In an electric lifting cylinder, a ball nut travels up a turning screw and pushes a hollow steel rod. This part joins nut and rod and meets the end buffers. One per machine, 150 a year.

- Ball nut: body 40 mm across and 41 mm long, above a flange 62 mm across and 10 mm thick. The flange has six holes for M6 on a 51 mm circle, at 45, 90, 135, 225, 270 and 315 degrees.
- Rod: steel tube, 50 mm outside and 40 mm inside, on the same axis above the nut.
- The cylinder's bore is 80 mm; the part must not touch it.
- A rubber buffer ring, 78 mm outside and 64 mm inside, waits at each end of the stroke.
- Axial force up to 6 kN either way, including on the buffers.
- Greased, enclosed surroundings.

The rod is steel and the joint must never work loose inside a closed cylinder, so I weld it. That makes the carrier S235, turned in two chuckings.

The nut's body enters a 40.04 mm bore from below, and its flange bears on the lower face. Lifting therefore presses the parts together; the six M6 screws take axial force only when the nut pulls the rod down, and otherwise just keep the nut from turning. Their threads are 13 mm deep and blind.

At the top a recess 50.4 mm wide and 6 mm deep centres the rod for welding and gives it a shoulder to stand on. The bore below it is 49 mm long, 8 more than the nut's body.

The outside is 76 mm. That leaves 2 mm all round in the cylinder, yet covers enough of each buffer: between 64 mm and the edge chamfer there are 1,080 mm², so 6 kN presses the rubber with 5.5 MPa.

The model, in OpenSCAD:

```openscad
// Nut carrier.

$fn = 180;

PITCH = 1;  // M6
LEAD_IN = 0.5;
SLIP = 0.04;
SPIGOT = 6;
CARRIER_D = 76;
CARRIER_H = 55;
ROD = 50;
NUT_D = 40;
NUT_CIRCLE = 51;
NUT_TURNS = [45, 90, 135, 225, 270, 315];

CHAMFER = 1;
eps = 0.01;

// A blind thread is drilled three pitches deeper.
module tapped(m, depth, pitch) {
    translate([0, 0, -eps]) {
        cylinder(d = m - pitch, h = depth + 3 * pitch + eps);
        cylinder(d = m, h = depth + eps);
    }
}

// The section of the round piece: radius, z
module half_section() {
    bore = (NUT_D + SLIP) / 2;
    recess = (ROD + 0.4) / 2;
    rim = CARRIER_D / 2;
    seat = CARRIER_H - SPIGOT;

    polygon([
        [bore, LEAD_IN],
        [bore + LEAD_IN, 0],
        [rim - CHAMFER, 0],
        [rim, CHAMFER],
        [rim, CARRIER_H - CHAMFER],
        [rim - CHAMFER, CARRIER_H],
        [recess + CHAMFER, CARRIER_H],
        [recess, CARRIER_H - CHAMFER],
        [recess, seat],
        [bore + LEAD_IN, seat],
        [bore, seat - LEAD_IN]
    ]);
}

module nut_carrier_holes() {
    for (turn = NUT_TURNS)
        rotate([0, 0, turn])
            translate([NUT_CIRCLE / 2, 0, 0])
                tapped(6, 13, PITCH);
}

difference() {
    rotate_extrude() half_section();
    nut_carrier_holes();
}
```
